This is the finger-side half of an upright mouse's body, and it carries the controls. Measure from the scroll wheel's centre: x toward the fingertips, y up to the ridge, z outward, with the xy plane at 53 degrees to the desk. A snap-on key cover, about 92 x 44 mm and 1.7 mm thick, must stand 0.6 mm proud and have 1.6 mm to sink; five tabs hold it. A switch board lies at z = -9, with 2 mm screws at (10.5, -10), (-14, 8) and (-16, -11). Its two microswitches, 12.8 x 5.8 x 6.5 mm, have their plungers at (2.5, 11.8) and (3.5, -17.5), where the keys reach them through this part. The wheel is 24 mm across and 7 mm wide. Its encoder, 9.8 mm wide and 3.8 mm thick, stands on the board at y = 6.8 and reaches up to z = 4.4. The wheel's 3 mm axle runs along y and needs guiding near y = -5, free to dip when pressed. A 12 x 5 mm push key at x = -23 has a 14.4 x 7.4 mm flange whose top rests at z = 6. The other half meets this one along the ridge with two screws; the base holds it from below with two more. The other half also carries the board of the thumb switches, whose back needs support near (-28, 14.5, -5). Keys may be pushed with 10 N and the body leaned on with 20 N. Yearly need: 200,000.

Nearly everything here points along z, so I draw the moulding that way: polished ABS with a 2 mm wall. The base screws run along z too, and their bosses need no slide.

The cover lies in a bed 2.7 mm deep: 1.7 mm of cover less 0.6 mm proud leaves the 1.6 mm to sink. The bed's floor is a frame 1.5 mm thick, which also stops a key that is pushed hard. Posts under it end in 25 degree wedges, on which three of the cover's tabs pull themselves tight; the other two only limit its lift.

Three 4.2 mm bosses carry the switch board, cored from outside above their pilot holes to avoid thick spots. The axle runs in a 3.2 mm slot, open inward, so that it enters with the board and can dip. A sleeve round the push key starts at z = 6.3, which leaves its flange 0.3 mm free and keeps the key in. Along the ridge the wall is cut back from inside to 0.85 mm, which makes room for the other half's lip.

The part in build123d (millimetres):

```python
"""Finger shell, in the brief's axes from the wheel's centre.

The body (RIM, ROWS, HOLLOW_AT, FLARE_AT), its seam (SEAM_X, BAND_X, BAND_Z), SHELL_SCREWS, SLANT_SCREWS and THUMB
are measured on the standing mouse instead:
z up from the desk, the nose toward -y, the thumb side toward +x. FACE is the place of the brief's axes there.
"""

from functools import cache
from math import exp, hypot, prod, radians, sqrt, tan, tanh
from build123d import *

CUT, KEEP = Mode.SUBTRACT, Mode.INTERSECT
STANDING = (Align.CENTER, Align.CENTER, Align.MIN)
DRAFT, RIB_DRAFT, PLAY, RIB, GATE_D, FAR = 1, 0.6, 0.2, 1.2, 1.4, 90
SCREW_D, SCREW_L, PILOT, CLEAR, BOSS, HEAD_ROOM = 2, 7, 1.7, 2.3, 4.2, 4.6  # tapping screws 2 x 7
RIM, HEIGHT, PEAK_Y, LEAN = 6.5, 72.5, 16, 6
ROWS = [(RIM, -58, 62, 36.5, 25, 39.5, -1.5),
        (20, -55, 58, 33.5, 15, 34, 10),
        (38, -44.5, 49, 24, 8.5, 27, 16),
        (58, -21.5, 36, 15, 7.5, 16.5, 18),
        (HEIGHT, PEAK_Y, PEAK_Y, 0, PEAK_Y, 0, PEAK_Y)]
HOLLOW_AT = (0.5, 29)
HOLLOW_HALF = (40, 19)
HOLLOW_TILT = 12
HOLLOW_EGG, HOLLOW_ARCH, HOLLOW_STEEP = 0.6, 0.2, 1.5
SEAM_X = 0.3
SEAM_GAP = 0.3
BAND_X = -4
BAND_Z = 12
WALL = 2
REBATE = 0.85
LIP_L = 0.8
RECESS = 2.7
RECESS_EDGE = 1.8
FRAME = 4.2
SHELL_SCREWS, SLIM_BOSS, SEAT_T = [(2, -46, 21), (2, 15, 64)], 4, 1.5  # where the bosses of the two shells meet
SLANT_SCREWS = [(-27.3, -21, 5), (-14.5, 48, 5)]
SLOPE, YAW, RISE = 53, 5, 25
FACE = Pos(-6.5, -26, 33.5) * Rot(Z=YAW - 90) * Rot(X=SLOPE) * Rot(Z=-RISE)
COVER = [(-59, 0), (-55, -12), (-43, -21), (-20, -24.5), (5, -23.5), (22, -18), (29.5, -12), (33, -6), (31, 0.5), (20, 9),
         (2, 16), (-22, 19.5), (-45, 18), (-55.5, 12)]  # the cover's edge, all round
CAP_T = 1.5
KEY_GAP = 0.4
FLARE_AT = (-19, -42, 19)
FLARE_R = 8
WHEEL_D = 24
WHEEL_SLOT = 8.2
DPI_X = -23
DPI_SIZE = (12, 5)
KEY_LIFT = 0.4
TABS = [(-40, 12, 6, 0, 0), (-40, -15, 6, 180, 0), (-51, -5, 6, 180, 0), (12, 7.5, -5.3, 0, KEY_LIFT), (19, -13.5, -4.5, 180, KEY_LIFT)]
TAB_W = 5
CATCH = 0.5
CATCH_WEDGE = 25
FRAME_GATE = (-45, 0, 13.8)
BACKSTOP = (-28, 14.5)
DPI_FOOT = 4.8
DPI_GUIDE = 6.3
AXLE_D = 3
FORK_Y = -4.5
DECK, BOARD_T, DECK_SCREWS = -9, 1.6, [(10.5, -10), (-14, 8), (-16, -11)]
MAIN_SWITCHES = [(2.5, 11.8), (3.5, -17.5)]
MICRO = (12.8, 5.8, 6.5)
MICRO_X = -2
FRAME_WINDOWS = [((0.8, 0), (WHEEL_D, WHEEL_SLOT), 2.5), ((0, 8.5), (10.6, 13), 1), (MAIN_SWITCHES[1], (5, 5), 1)]
THUMB = Pos(15, -6, 53) * Rot(Z=90) * Rot(X=90) * Rot(Z=10)
THUMB_DECK = -2.6
SEATS = [Location(Plane(at, x_dir=Vector(1, 0, 0).cross(Plane(FACE).z_dir), z_dir=(-1, 0, 0))) for at in SHELL_SCREWS]
SLANT_SEATS = [Pos(*at) * Rot(Z=YAW - 90) * Rot(X=SLOPE + 180) for at in SLANT_SCREWS]  # square to the finger face: they draw its shell down and in
TAB_PLACES = [(Pos(x, y, z) * Rot(Z=turn), lift) for x, y, z, turn, lift in TABS]


def section(row, c, s):
    """The point of a row's outline in the direction (s, c)."""
    z, nose, tail, thumb, thumb_y, finger, finger_y = row
    mix, mid = (1 + s) / 2, (nose + tail) / 2
    return (s * (finger + mix * (thumb - finger)) + (z - RIM) * tan(radians(LEAN)),
            mid + c * (tail - mid) + s * s * (finger_y + mix * (thumb_y - finger_y) - mid), z)


def skin(u, v, hollow):
    """A point on the arch that runs through the rows and over the peak at (0, 0); hollow dents it with an egg-shaped dish."""
    r = hypot(u, v)
    arch = {way * sqrt((HEIGHT - row[0]) / (HEIGHT - RIM)): section(row, way * v / r, way * u / r) for row in ROWS for way in (1, -1)}
    shares = [prod((1.15 * tanh(1.5 * r) - b) / (a - b) for b in arch if b != a) for a in arch]
    x, y, z = (sum(k * p for k, p in zip(shares, column)) for column in zip(*arch.values()))
    away = (complex(y, z) - complex(*HOLLOW_AT)) / 1j ** (HOLLOW_TILT / 90)
    along = away.real / HOLLOW_HALF[0]
    across = away.imag / HOLLOW_HALF[1] + HOLLOW_ARCH * along ** 2
    return Vector(x - hollow * tanh(HOLLOW_STEEP * (1 - along ** 2 - across ** 2 * exp(-HOLLOW_EGG * along))), y, z)


def sheet(depth, start=-1, hollow=0, count=28):
    """The skin, or its thumb side from start on, lofted at a depth."""
    def sunk(u, v, step=0.001):
        p = skin(u, v, hollow)
        return p - (skin(u + step, v, hollow) - p).cross(skin(u, v + step, hollow) - p).normalized() * depth(p)

    steps = [k / (count - 1) for k in range(count)]
    ribs = [Edge.make_spline([sunk(start + (1 - start) * u, 2 * v - 1) for v in steps], parameters=steps) for u in steps]
    return Shell.make_loft([Wire([rib]) for rib in ribs]).face()


@cache
def body(depth, flare=0):
    """All that lies deeper than depth under the skin, above the rim."""
    dome = sheet(lambda p: depth - flare * exp(-((p - FLARE_AT).length / FLARE_R) ** 2))
    halves = Solid.make_box(2 * FAR, 2 * FAR, FAR, Plane((-FAR, -FAR, RIM))).split(dome, Keep.ALL)
    return min(halves, key=lambda half: len(half.faces()))


def face_body(depth, flare=0):
    return FACE.inverse() * body(depth, flare)


def thumb_side(shift, step=True):
    """All on the thumb side of the seam, which follows the ridge and steps aside above the rim."""
    with BuildPart() as side:
        with BuildSketch(Plane.XZ):
            with Locations(Pos(SEAM_X + shift, RIM) * Rot(Z=-LEAN)):
                Rectangle(FAR, 2 * FAR, align=(Align.MIN, Align.CENTER))
            if step:
                with Locations(Pos(0, BAND_Z - shift) * Rot(Z=DRAFT) * Pos(BAND_X + shift)):
                    Rectangle(FAR / 2, FAR / 4, align=(Align.MIN, Align.MAX))
        extrude(amount=FAR, both=True)
    return side.part


def below(z):
    return Solid.make_box(3 * FAR, 3 * FAR, FAR + z, Plane((-1.5 * FAR, -1.5 * FAR, -FAR)))


def block(at, size, height, r=0, mode=Mode.ADD, draft=DRAFT, grow=0):
    """A pad or pocket that narrows away from its place; it hangs from it if the height is negative."""
    length, width = size[0] + 2 * grow, size[1] + 2 * grow
    with BuildPart() as pad:
        with BuildSketch():
            RectangleRounded(length, width, r) if r else Rectangle(length, width)
        extrude(amount=abs(height), taper=draft)
    add(at * Rot(X=180 * (height < 0)) * pad.part, mode=mode)


def peg(at, d, height, mode=Mode.ADD, draft=0):
    """A round boss or hole that is d across at its place and widens away from it."""
    with Locations(at * Rot(X=180 * (height < 0))):
        if draft:
            Cone(d / 2, d / 2 + abs(height) * tan(radians(draft)), abs(height), align=STANDING, mode=mode)
        else:
            Cylinder(d / 2, abs(height), align=STANDING, mode=mode)


def pilot(at, depth):
    peg(at, PILOT, depth, CUT, -RIB_DRAFT)


def closed(points):
    return Face(Wire([Edge.make_spline(points, periodic=True, parameters=list(range(len(points) + 1)))]))


def outline(points, grow=0):
    """The face inside a smooth curve through the points, grown all round."""
    curve, count = Edge.make_spline([Vector(p) for p in points], periodic=True), 6 * len(points)
    return closed([curve @ (k / count) + (curve % (k / count)).cross(Vector(0, 0, grow)) for k in range(count)])


def prism(face):
    return Solid.extrude(Pos(Z=-30) * face, (0, 0, 60))


def recess(grow):
    """The bed of the key cover; its floor is the inner frame."""
    return prism(outline(COVER, KEY_GAP + grow)) - face_body(RECESS + grow) - FACE.inverse() * thumb_side(grow - RECESS_EDGE)


def wells(wall):
    """The pockets of the shell screws, open toward the screwdriver and toward the finger face."""
    width = HEAD_ROOM + 2 * wall
    with BuildPart() as well:
        for y, z, size in ((0, 0, (width, width)), (8, 20, (width + 1.4, width + 16))):
            with BuildSketch(Plane((0, y, z + SEAT_T * (1 - wall / RIB)))):
                RectangleRounded(*size, 1.6 + wall)
        loft(ruled=True)
    return [FACE.inverse() * seat * well.part for seat in SEATS]


def catch():
    """A post under the frame. Its foot is a wedge, on which a springy tab draws itself tight."""
    with BuildPart() as post:
        block(Pos(0, CATCH, 10), (2.3, 2.4), -12)
        split(bisect_by=Plane(Pos(0, -CATCH) * Rot(X=-CATCH_WEDGE)))
    return post.part


def tab_slot(place, lift):
    """It ends in the ramp of the catch. It locates a tab of the root, and leaves a key's hook free."""
    relief = PLAY if lift else 0
    with BuildPart() as slot:
        for z, near, far, wider in ((0.2, -1.6, -0.1 - CATCH, 0), (1.6, -1.65, PLAY / 2 + relief, 0.1), (12, -1.9, 2 * PLAY + relief, 0.35)):
            with BuildSketch(Plane((0, (near + far) / 2, z))):
                Rectangle(TAB_W + wider + 3 * lift, far - near)
        loft(ruled=True)
    return place * slot.part


def slim_boss(place):
    """It is cored right down to the wall, so that the gloss outside doesn't sink."""
    with BuildPart() as boss:
        peg(place, SLIM_BOSS, 20, draft=RIB_DRAFT)
        pilot(place, 20)
    return boss.part


def square_hole(seat):
    """It runs along its screw, at a slant to the draw: core and cavity each form half, and meet on its diagonal."""
    block(seat * Pos(Z=-PLAY), (CLEAR, CLEAR), SEAT_T + 2 * PLAY, mode=CUT, draft=0)


with BuildPart() as backstop:  # a rib that backs the thumb board behind its switches
    block(Pos(*BACKSTOP, 12), (1.6, 8), -22, draft=RIB_DRAFT)
    split(bisect_by=Plane(FACE.inverse() * THUMB).offset(THUMB_DECK - BOARD_T - 0.1), keep=Keep.BOTTOM)
with BuildPart() as shell:
    add(FACE.inverse() * (Box(FAR, 1.5 * FAR, 1.8 * FAR, mode=Mode.PRIVATE) - thumb_side(-SEAM_GAP / 2)))
    add(face_body(WALL) - (prism(outline(COVER, WALL)) - face_body(FRAME)), mode=CUT)
    add(FACE.inverse() * (body(REBATE) & (thumb_side(-LIP_L) + below(RIM + LIP_L))), mode=CUT)
    add([*wells(RIB), backstop.part, *(place * catch() for place, _ in TAB_PLACES)])
    for at in DECK_SCREWS:
        peg(Pos(*at, DECK), BOSS, 24, draft=DRAFT)
    block(Pos(0, FORK_Y - RIB / 2, 12), (8.5, RIB + 0.5), -14.5)  # fork that guides the wheel's axle
    block(Pos(DPI_X, 0, 13), DPI_SIZE, DPI_GUIDE - 13, 3.9, grow=CAP_T + PLAY)  # sleeve that guides and keeps the resolution key
    add(face_body(0), mode=KEEP)
    add([FACE.inverse() * (slim_boss(seat * Rot(X=180)) & (body(REBATE) + below(RIM))) for seat in SLANT_SEATS])
    add(recess(0), mode=CUT)
    block(Pos(DPI_X, 0, DPI_FOOT), DPI_SIZE, 10, 2.4, CUT, RIB_DRAFT, PLAY)
    block(Pos(*MAIN_SWITCHES[0], DECK) * Pos(MICRO_X), MICRO, MICRO[2] + PLAY, mode=CUT, draft=0, grow=PLAY)
    add(wells(0) + [tab_slot(*tab) for tab in TAB_PLACES], mode=CUT)
    peg(Pos(*FRAME_GATE), GATE_D, -WALL)  # the gate's stub stays clear of the cover
    for seat in SEATS:
        square_hole(FACE.inverse() * seat)
    for at in DECK_SCREWS:
        pilot(Pos(*at, DECK), SCREW_L)
        peg(Pos(*at, DECK + SCREW_L), SCREW_D, 18, CUT, DRAFT)
    with BuildSketch(Plane.XZ.offset(-FORK_Y)), Locations((0, PLAY - 2)):
        SlotCenterToCenter(4, AXLE_D + PLAY, rotation=90)
    extrude(amount=2, both=True, mode=CUT)
    for at, size, r in FRAME_WINDOWS:
        block(Pos(*at, -4), size, 20, r, CUT, 0)
    fillet(shell.faces().sort_by(SortBy.AREA)[-1].inner_wires()[0].edges(), 0.3)  # rim of the recess

result = shell.part
```
